This slide opens and closes three poles of a 500 V isolator together. Origin: centre of the middle pole, on the bed it slides on; +y opens.

- Guides 8.2 mm apart; cover at z 13. When closed, the end wall is at y −26.8; the +y end is free. Walls between the poles, with faces at y ±8.6, reach in as far as the guides.
- Bridges at y −18.8, 0 and 18.8: copper, 1.5 mm thick, 8 mm high, centred at z 8.9. Two lugs on each, at x 4.3 to 7 either side and down to z 3.5, keep it astride the slide. Closed, each fills −1.5 to 0 from its pole. It must stay closed for the first 1.5 mm of opening.
- A spring behind each: 5 mm outside, 5.5 mm long when closed, 6 N. Bridge and spring go in together from above.
- Drive: 4 mm pin, up to z 3, x 8.6 to 9, moving from y −2.6 to +2.6.
- Welded contact: a dog at x −2.4 to −6.5, z −2 to 0, pushes from y 0 with up to 475 N. The bed is slotted there, x −7.4 to −0.4 and y −0.4 to 8.6.
- The closed state shows through a notch in the cover at the −y end, 8.4 mm wide, up to z 16.7.
- 50,000 a year.

The carrier has to insulate three poles and still take 475 N, so it is moulded in glass-filled, flame-retardant nylon: a bar 8 mm wide and 12.7 mm high.

Each bridge sits in a window open at the top. The window's front edge stands 1.5 mm ahead of the closed bridge, so the bar moves that far before it knocks the bridge off its contacts. Behind is a 5.4 mm wide pocket for the spring, with a small ramp that squeezes the spring in as the bridge goes down. The ramp takes up only the last 0.7 mm: the spring, 9 mm long when free, must first be pressed to 7.7 mm.

The pin works in a 4.2 mm slot, open at its outer end, which leaves it free to move on its arc. Its cheeks are 3.7 mm thick.

For a weld, a tooth 4.6 x 3.2 mm hangs 2 mm below the sole. At 475 N, 1.1 mm from its root, it bends at about 67 MPa.

An upright flag at the −y end shows in the cover's notch. The bar is cored from below to walls near 1.6 mm, though 3.4 mm is left under the springs and 1.2 mm beside them, and the mould parts at the sole.

The part in CadQuery (millimetres):

```python
"""Contact carrier, in its closed place. The bed is at z = 24 here: take 24 from each z to get the brief's."""

from math import cos, radians, sin, tan
import cadquery as cq

DRAFT, PLAY, RIB, WALL = 0.6, 0.1, 1.6, 2
SLOPE = tan(radians(DRAFT))
POLE_PITCH = 18.8
POLES = (-POLE_PITCH, 0, POLE_PITCH)
DECK_Z = 37
TRAY_Z = 22
BED_Z = TRAY_Z + WALL
SWING = 34
CRANK_R, PIN_D, PIN_Z = 9, 4, 27
CARRIER_W, CARRIER_FROM, FLAG_Z = 8, -26.5, 40.4
YOKE_T, TOOTH_IN, TOOTH_OUT, TOOTH_L = 3.7, 2.4, 7, 3.2
CONTACT_Z, STRIP_T, STRIP_H, STRIP_W, STRIP_BEND = 32.9, 1.5, 8, 6.6, 1.2
OVERTRAVEL = 1.5
TIP_H = 1.5
PIN_X, PIN_Y = CRANK_R * cos(radians(SWING / 2)), -CRANK_R * sin(radians(SWING / 2))
FIXED_Y = -STRIP_W / 2 - STRIP_BEND
BRIDGE_Y = FIXED_Y + 2 * TIP_H
CONTACT_SPRING = {"wire": 0.5, "outer": 5, "active_coils": 3.5, "free_length": 9, "fitted_length": 5.5}  # 6 N when closed
SPRING_Y = BRIDGE_Y + STRIP_T
SEAT_Y = SPRING_Y + CONTACT_SPRING["fitted_length"]


def block(x0, x1, y0, y1, z0, z1, rows=(0,)):
    """Drafted ribs or pockets, narrowing from height z0 to z1, up or down, and repeated at each y in rows."""
    return (
        cq.Workplane("XY", origin=(0, 0, z0))
        .pushPoints([((x0 + x1) / 2, row + (y0 + y1) / 2) for row in rows])
        .rect(abs(x1 - x0), abs(y1 - y0))
        .extrude(z1 - z0, taper=DRAFT)
    )


half, low, top, core = CARRIER_W / 2, BED_Z + PLAY, DECK_Z - 2 * PLAY, CARRIER_W / 2 - RIB
front, slot, end = BRIDGE_Y - OVERTRAVEL, PIN_D / 2 + PLAY, POLE_PITCH + SEAT_Y + RIB
nest, sill = CONTACT_SPRING["outer"] / 2 + 0.2, CONTACT_Z - STRIP_H / 2 - PLAY

carrier = block(-half, half, CARRIER_FROM, end, low, top)
carrier = carrier.union(block(-half + 0.2, half - 0.2, CARRIER_FROM + 0.15, CARRIER_FROM + 1.2, top, FLAG_Z))  # position flag

# fork for the drive pin; the walls between the poles catch its overrun
carrier = carrier.union(block(0, CRANK_R + PIN_D / 2, PIN_Y - slot - YOKE_T, PIN_Y + slot + YOKE_T, low, PIN_Z))
pin_slot = (
    cq.Workplane("XY", origin=(PIN_X + PIN_D / 2 - 3 * PLAY, PIN_Y, low))
    .rect(2 * PIN_D, 2 * slot)
    .extrude(PIN_Z - low)
    .edges("|Z")
    .fillet(1.5)
)
carrier = carrier.cut(pin_slot)

carrier = carrier.union(block(-TOOTH_OUT, 0, -TOOTH_L, TOOTH_L, low, PIN_Z))  # root of the tooth by which the dog breaks a weld, then the tooth
carrier = carrier.union(block(-TOOTH_OUT, -TOOTH_IN, 0, TOOTH_L, low, TRAY_Z + PLAY))

for y0, y1 in ((CARRIER_FROM + RIB, -POLE_PITCH / 2), (POLE_PITCH / 2, end - RIB)):
    carrier = carrier.cut(block(-core, core, y0, y1, low, sill - WALL))
carrier = carrier.cut(block(-core / 2, core / 2, -POLE_PITCH, POLE_PITCH, low, sill - WALL))
for y0, y1 in ((CARRIER_FROM + PLAY, front - POLE_PITCH), (SEAT_Y - POLE_PITCH, front), (SEAT_Y, front + POLE_PITCH)):
    carrier = carrier.cut(block(PLAY - core, core - PLAY, y0 + RIB, y1 - RIB, low, top - RIB))

# bridge windows
carrier = carrier.cut(block(-CARRIER_W, CARRIER_W, front - (top - sill) * SLOPE, SPRING_Y + 0.6, top, sill, rows=POLES))

# spring pockets, each with a ramp
carrier = carrier.cut(block(-nest, nest, BRIDGE_Y, SEAT_Y + 0.06, top, CONTACT_Z - nest, rows=POLES))
for y in POLES:
    ramp = (
        cq.Workplane("YZ", origin=(0, y + SEAT_Y, top))
        .polyline([(0, 0), (0, -1.2), (0.7, 0)])
        .close()
        .extrude(nest - PLAY, both=True)
    )
    carrier = carrier.cut(ramp)

result = carrier
```
